- A carriage runs on a flat steel bar with rollers above, below and at the edge. This part goes ahead of them and pushes pellets and chips off all three faces. A 1 mm rubber lip behind it wipes up the dust.
- Datum: the middle between two M6 threads in the carriage, 36 mm apart vertically, on a pad 24 mm wide and 60 high.
- The bar is 24 mm thick and centred on the datum's height. Its edge is 31.5 mm inward.
- The rollers use the outer 26.5 mm of the bar's upper and lower faces.
- It must never touch the bar.
- Load: packed pellets, 50 N on each side of the bar.
- Needed at all four corners: 800 a year.

A flat fork that straddles the bar reaches all three faces in one piece. I cut it by laser from 3 mm S235 sheet, then tumble it and zinc-plate it.

The slot keeps 1 mm from the bar all round: 26 mm high, with its floor 30.5 mm from the screws. That stops a pellet and leaves the dust to the lip. The fingers end at 68 mm, so they cover 36.5 mm of the bar, 10 more than the rollers need.

The screws alone don't hold that gap. Their holes leave 0.3 mm round each, so the plate can tilt by 0.6 mm in 36, which moves the fingertips 1.1 mm and onto the bar. With the carriage on the bar, lay 0.8 mm shims in the slot above, below and at the edge, tighten the screws, then pull the shims out. With 1 mm shims the bar would fill the 26 mm slot and they would jam; these have 0.4 mm to slide and keep the plate at least 0.8 mm off the bar.

Each finger is 17 mm wide. With 50 N at its tip, 37.5 mm from the slot's floor, it bends at 1.9 N m and 74 MPa.

The outline is symmetrical about the bar's mid-plane and the plate is flat, so one piece serves all four corners. Its two holes are 6.6 mm.

The part in CadQuery (millimetres):

```python
"""Scraper."""

import cadquery as cq

CLEAR = {3: 3.4, 4: 4.5, 5: 5.5, 6: 6.6, 8: 9, 10: 11, 12: 13.5, 16: 17.5, 20: 22, 24: 26}
BAR_W, BAR_T, BAR_Y = 159, 24, 312  # ground from 160 x 25
SCRAPER_Y = 423
SCRAPER_T = 3
SCRAPER_GAP = 1
SCRAPER_HOLES = [(0, -18), (0, 18)]

t = SCRAPER_T
gap = SCRAPER_GAP

edge, half = SCRAPER_Y - BAR_Y - BAR_W / 2 - gap, BAR_T / 2 + gap

notch = cq.Workplane("XY").moveTo((edge + 80) / 2, 0).rect(80 - edge, 2 * half).extrude(t)
holes = cq.Workplane("XY").pushPoints(SCRAPER_HOLES).circle(CLEAR[6] / 2).extrude(t)

comb = (
    cq.Workplane("XY")
    .moveTo(28, 0)
    .rect(80, 60)
    .extrude(t)
    .edges("|Z")
    .fillet(4)
    .cut(notch)
    .cut(holes)
)

result = comb
```
